I need the straight middle of a gas purifier cartridge, 3,000 a year. It holds most of the sorbent, so give me at least 570 cm³ inside. Two domed ends close it permanently; they will be made to your bore and wall, and the joints must leave no crevice open to the gas.

Wall clips grip it anywhere from 50.8 to 63.5 mm across. Measured from one end face, the other may be up to 320 mm away. It carries dry helium, nitrogen or argon at 17 bar and must not burst at 68 bar, at up to 100 °C. The whole cartridge has to stay under 1.3 kg, of which the packing takes 0.51 kg, so keep this part under 0.45 kg.

The mass limit points to aluminium, and the permanent joints to a weldable grade: 6061-T6, as seamless drawn tube. It is sawn to length and both ends are faced square, so that a butt weld closes without a gap.

The diameter is 60.3 mm, a standard pipe size inside the clips' range. With a 2.8 mm wall the bore is 54.7 mm, or 23.5 cm², and 270 mm of length holds 634 cm³.

Hoop stress at 68 bar is 6.8 × 60.3 / (2 × 2.8) = 73 MPa. Welding softens the ends to a tensile strength of about 165 MPa, so I allow 110 MPa there. A 2 mm wall would reach 103 MPa, with little margin for a slightly offset seam. The tube weighs 0.37 kg. It has no holes or steps, so nothing in it traps moisture.

CAD program (build123d, mm):

```python
"""Tube, along Z. The origin is at mid-length, so the end faces are at Z = -135 and Z = 135."""

from build123d import *

BODY_D = 60.3  # fits wall clips for 2 to 2.5 in
TUBE_L = 270
TUBE_WALL = 2.8  # 18 MPa of hoop stress at 17 bar
BORE_D = BODY_D - 2 * TUBE_WALL

with BuildPart() as tube:
    with BuildSketch():
        Circle(BODY_D / 2)
        Circle(BORE_D / 2, mode=Mode.SUBTRACT)
    extrude(amount=TUBE_L / 2, both=True)

result = tube.part
```
